- Insulated well at 4 °C in which a sampler's plate tray runs; it also gathers condensate. 1,000 a year.
- Datum: midway between the tray's rods at axis height; y to the rear.
- Stands on a steel plate at z -28. Case opening: x ±104.5, from y -87 with 22 mm corners, to a rear wall at y 406.5. A roof and a sliding lid rest on the rim at z 23, and a foam plug 15 mm thick closes the back in front of the rear wall.
- The tray and its apron sweep x ±91 from y -73.5 back; the tray itself is x ±90 with 6 mm corners, from z 16.5 up. A clamp under it sweeps down to z -12.5 between y -20 and 175.
- Through the floor: two blocks 130 x 12 mm at y -38 and 193; a 16 mm post at y -60, adjustable by 3 mm; a 16 mm pulley at y 230; an 18 mm grommet at (-25, -62).
- A pan, 178 x 62 x 5 mm, takes the drips of a cold sink at y 355 to 392 and drains at (-30, 350).
- No water may reach the holes.

The well must insulate, hold water and fit round many fixed parts. It is moulded in one piece from closed-cell foam, which soaks up no condensate.

Between the tray's sweep and the case opening there is room for walls of 12 mm. The floor is also 12 mm. The sides have 1° of draft, and the back is open. The well's inner corners are rounded to 8 mm, which leaves the tray's corners 0.9 mm at its front stop; the wall is 11.2 mm thick there. Rounded to 11 mm, they would touch the tray's at the rim, and the tray would press 0.1 mm into the foam below it.

Kerbs 4 mm high surround the blocks, post, pulley and lead, so water on the floor can't run down their holes. They stand only at the ends, because the clamp sweeps lower than their tops in between.

Two gutters, 12 mm wide, run along the sides and fall 4 mm in 402 mm to a recess for the pan. The recess starts at y 334.5, ahead of the cold sink, so it catches both drips and gutter water. The pan is bonded in with silicone, which must fill the 0.5 mm gap round its rim, or gutter water runs under it to the drain's hole. Only 3 mm of foam remain under the pan; I accept that cold spot for a drain that runs by gravity.

CAD program (build123d, mm):

```python
"""Foam tub. Moulded foam well in which the tray runs; open at the back. Every way through its floor has a kerb, save the drain's under the pan, and two gutters fall to the condensate pan."""

import math
from build123d import *

X, Y, Z = Vector(1, 0, 0), Vector(0, 1, 0), Vector(0, 0, 1)
LEFT, RIGHT = SIDES = -1, 1
DEPTH = 510
SEAM = 0.5
T = 1.5
DRAFT = 1
SHUT_OFF = 3
BACK = DEPTH - T  # outer face of the rear panel
TRAY = Vector(24, 100.5, 80)
TRAY_RANGE = [-5, 160]
SLIDE_HALF = 65
SLIDE_L = 50
BLOCK_T = 12
SHORT_BUFFER = 2
BLOCK_Y = (TRAY_RANGE[0] - SLIDE_L / 2 - SHORT_BUFFER - BLOCK_T / 2, TRAY_RANGE[1] + SLIDE_L / 2 + SHORT_BUFFER + BLOCK_T / 2)
IDLER_Y = -60
TRAY_BELT_SPAN = 290
TRAY_MOTOR_Y = IDLER_Y + TRAY_BELT_SPAN
TRAY_HOME_X = -25
POST_D = 16
BED_Z = -28
TUB_HALF, TUB_WALL, TUB_FLOOR, TUB_FRONT, TUB_TOP, TUB_CORNER = 104, 12, 12, -86.5, 23, 22
TUB_INNER, TUB_BOTTOM = TUB_HALF - TUB_WALL, BED_Z + TUB_FLOOR
KERB_H, KERB_HALF, KERB_L, GUTTER_X, GUTTER_W, GUTTER_START, GUTTER_FALL = 4, 76, 22, 83, 12, -55, 4
PAN_Y = (335, 397)
PAN_H = 5
PAN_Z = TUB_BOTTOM - GUTTER_FALL - PAN_H
TUB_END = BACK - T - TRAY.Y
DRAIN = (-30, 350)
WIRE_WAY = (TRAY_HOME_X, -62)
TENSION = 3  # length of the slots that tension a belt
PLANES = {"X": Plane.YZ, "Y": Plane.XZ, "Z": Plane.XY}
WAYS = {"X": X, "Y": Y, "Z": Z}


def both(half):
    return -half, half


def facing(at, way):
    """A place at a point, with its z along a way."""
    way = Vector(way).normalized()
    across = X if abs(way.X) < 0.9 else Y
    return Plane(Vector(at), x_dir=across - way * across.dot(way), z_dir=way).location


def outline(*corners):
    """A polygon; a corner's third number is its radius."""
    clockwise = sum(a[0] * b[1] - a[1] * b[0] for a, b in zip(corners, corners[1:] + corners[:1])) < 0
    with BuildSketch() as sketch:
        Polygon(*[c[:2] for c in (corners[::-1] if clockwise else corners)], align=None)
        for c in (c for c in corners if len(c) == 3):
            fillet(sketch.vertices().sort_by_distance((*c[:2], 0))[0], c[2])
    return sketch.sketch


def oblong(u, v, r=0):
    return outline(*[(a, b, r) if r else (a, b) for a, b in ((u[0], v[0]), (u[1], v[0]), (u[1], v[1]), (u[0], v[1]))])


def slots(centres, length, width, turn=0):
    with BuildSketch() as sketch:
        with Locations(*centres):
            SlotCenterToCenter(length, width, rotation=turn)
    return sketch.sketch


def prism(sketch, axis, span, mode=Mode.ADD):
    """Extrudes a sketch along an axis; it is drawn in y z, x z or x y."""
    extrude((PLANES[axis] * sketch).moved(Location(WAYS[axis] * min(span))), abs(span[1] - span[0]), dir=WAYS[axis], mode=mode)


def lean(depth, angle=DRAFT):
    return abs(depth) * math.tan(math.radians(angle))


def drafted(sketch, axis, span, angle=DRAFT, mode=Mode.ADD):
    """Extrudes a sketch from the first end of a span to the second; it narrows on the way by the draft."""
    way = WAYS[axis] * math.copysign(1, span[1] - span[0])
    for face in (PLANES[axis] * sketch).moved(Location(WAYS[axis] * span[0])).faces():
        extrude(face if face.normal_at().dot(way) > 0 else -face, abs(span[1] - span[0]), dir=way, taper=angle, mode=mode)


def turned(profile, at=(0, 0, 0), way=Z, mode=Mode.ADD):
    """Revolves (radius, height) points about a way."""
    revolve((Plane.XZ * outline(*profile)).moved(facing(at, way)), Axis(Vector(at), Vector(way)), mode=mode)


GUTTER_END = PAN_Y[0] + GUTTER_W


def tub_body():
    with BuildPart() as solid:
        drafted(outline((-TUB_HALF, TUB_FRONT, TUB_CORNER), (TUB_HALF, TUB_FRONT, TUB_CORNER), (TUB_HALF, TUB_END), (-TUB_HALF, TUB_END)), "Z", (TUB_TOP, BED_Z))
        prism(outline((TUB_END, TUB_TOP), (TUB_END, BED_Z), (TUB_END - lean(TUB_TOP - BED_Z, SHUT_OFF), BED_Z)), "X", both(TUB_HALF), Mode.SUBTRACT)
    return solid.part


inner, floor, front, r = TUB_INNER, TUB_BOTTOM, TUB_FRONT + TUB_WALL, 6.2
kerb, thick = floor + KERB_H, (floor + KERB_H, BED_Z)
(near, far), (rear_near, rear_far) = ((y - KERB_L / 2, y + KERB_L / 2) for y in BLOCK_Y)
left, right, spare = WIRE_WAY[0] - 16, 15, lean(kerb - BED_Z)
with BuildPart() as tub:
    add(tub_body())
    drafted(outline((-inner, front, 8), (inner, front, 8), (inner, TUB_END + 5), (-inner, TUB_END + 5)), "Z", (TUB_TOP, floor), mode=Mode.SUBTRACT)  # its corners clear the tray's at the front stop
    # two kerbs: one round the front block, the idler and the lead, and one round the rear block and the pulley
    drafted(outline((left, front - 2), (right, front - 2), (right, near, r), (KERB_HALF, near, 8), (KERB_HALF, far, 8), (-KERB_HALF, far, 8), (-KERB_HALF, near, 8), (left, near, r)), "Z", (floor, kerb))
    half = [(KERB_HALF, rear_near, 8), (KERB_HALF, rear_far, 8), (right, rear_far, r), (right, TRAY_MOTOR_Y + right, 12)]
    drafted(outline(*half, *[(-c[0], *c[1:]) for c in half[::-1]]), "Z", (floor, kerb))
    drafted(oblong(both(GUTTER_X + GUTTER_W / 2 + SEAM), (PAN_Y[0] - SEAM, PAN_Y[1] + SEAM), r), "Z", (floor, PAN_Z), mode=Mode.SUBTRACT)
    for s in SIDES:
        with BuildPart(mode=Mode.SUBTRACT):
            drafted(oblong((s * (GUTTER_X - GUTTER_W / 2), s * (GUTTER_X + GUTTER_W / 2)), (GUTTER_START, GUTTER_END)), "Z", (floor, floor - GUTTER_FALL))
            prism(outline((GUTTER_START, floor), (GUTTER_END, floor), (GUTTER_END, floor - GUTTER_FALL)), "X", both(inner), Mode.INTERSECT)
    # ways for the rod blocks, the idler post, the pulley, the drain and a lead
    drafted(slots([(0, y) for y in BLOCK_Y], 2 * SLIDE_HALF, BLOCK_T + 1 + spare), "Z", thick, mode=Mode.SUBTRACT)
    drafted(slots([(0, IDLER_Y)], TENSION, POST_D + 2 + spare, 90), "Z", thick, mode=Mode.SUBTRACT)
    for at, d in (((0, TRAY_MOTOR_Y), 19), (DRAIN, 14), (WIRE_WAY, 19)):
        turned([(0, 0), (d / 2, 0), (d / 2 + spare, kerb - BED_Z), (0, kerb - BED_Z)], (*at, BED_Z), mode=Mode.SUBTRACT)

result = tub.part
```
